- Datum: the lower of two M4 bolts in the side leg of a neck angle; distances run rearward and upward from it.
- Neck angle: second bolt 10 mm above the first. The plate lies against the leg's inner face.
- Servo: hangs by one ear, 2.5 mm thick, on the plate's outer face. Its two M4 bolts are 20 mm behind the datum, 10 and 20 mm above it. The servo's case begins 24.75 mm behind the datum and passes through the plate's plane.
- Job: carries the servo that rolls the eyes of an animatronic head up and down.
- Load: at stall the servo's lever is pushed with 9.4 N (8.6 N of it fore and aft), 53 mm behind and 59 mm above the datum, 13 mm outboard of the plate. A 10 N sideways finger push there should leave nothing bent.
- Ten a year, indoors.

The servo's bolts sit two holes behind the neck's bolts and one hole higher. A flat plate of three by three holes at 10 mm pitch covers both pairs and needs no bend. It is laser-cut from 0.8 mm hardened spring strip, tumbled, nickel-plated and baked.

The rear edge stands 4.5 mm behind the last holes, 24.5 mm from the datum, and so clears the servo's case by 0.25 mm. A 5 mm margin would run into the case. The same margin all round gives a 29 mm square.

The weakest section is the middle column, where three 4.3 mm holes leave 16.1 mm of steel. The lever's push, about 13.4 mm from the sheet's middle, bends it with 8.6 × 13.4 = 115 N mm. The section modulus is 1.7 mm³, so the stress is about 70 MPa, half of what soft sheet stands. The finger push bends it with 430 N mm, or 250 MPa. It acts 49 mm above the plate's middle, so it also twists the plate with 490 N mm, or about 140 MPa of shear. Together they count as about 350 MPa, two and a half times what soft sheet stands, so a plate of soft sheet would stay bent. That is why it is of hardened spring strip, which stands about 1000 MPa, nearly three times this stress. The baking follows the plating at once, so that the strip doesn't turn brittle.

The part in FreeCAD (millimetres):

```python
"""Wide servo plate."""

import FreeCAD as App
import Part
from FreeCAD import Vector

T = 0.8  # hardened spring strip; soft sheet would stay bent after a finger push
PITCH = 10
HOLE = 4.3
CORNER_R = 1
SERVO_MARGIN = 4.5  # servo plates, hole to edge
columns = 3
rows = 3
margin = SERVO_MARGIN

middle = ((columns - 1) * PITCH / 2, (rows - 1) * PITCH / 2)
plate = Part.makeBox(
    2 * (middle[0] + margin), 2 * (middle[1] + margin), T, Vector(-margin, -margin, 0)
)
corners = [e for e in plate.Edges if abs(e.CenterOfMass.z - T / 2) < 1e-6]
plate = plate.makeFillet(CORNER_R, corners)

holes = [
    Part.makeCylinder(HOLE / 2, T + 2, Vector(column * PITCH, row * PITCH, -1))
    for column in range(columns)
    for row in range(rows)
]
plate = plate.cut(holes)

result = plate
Part.show(result)
```
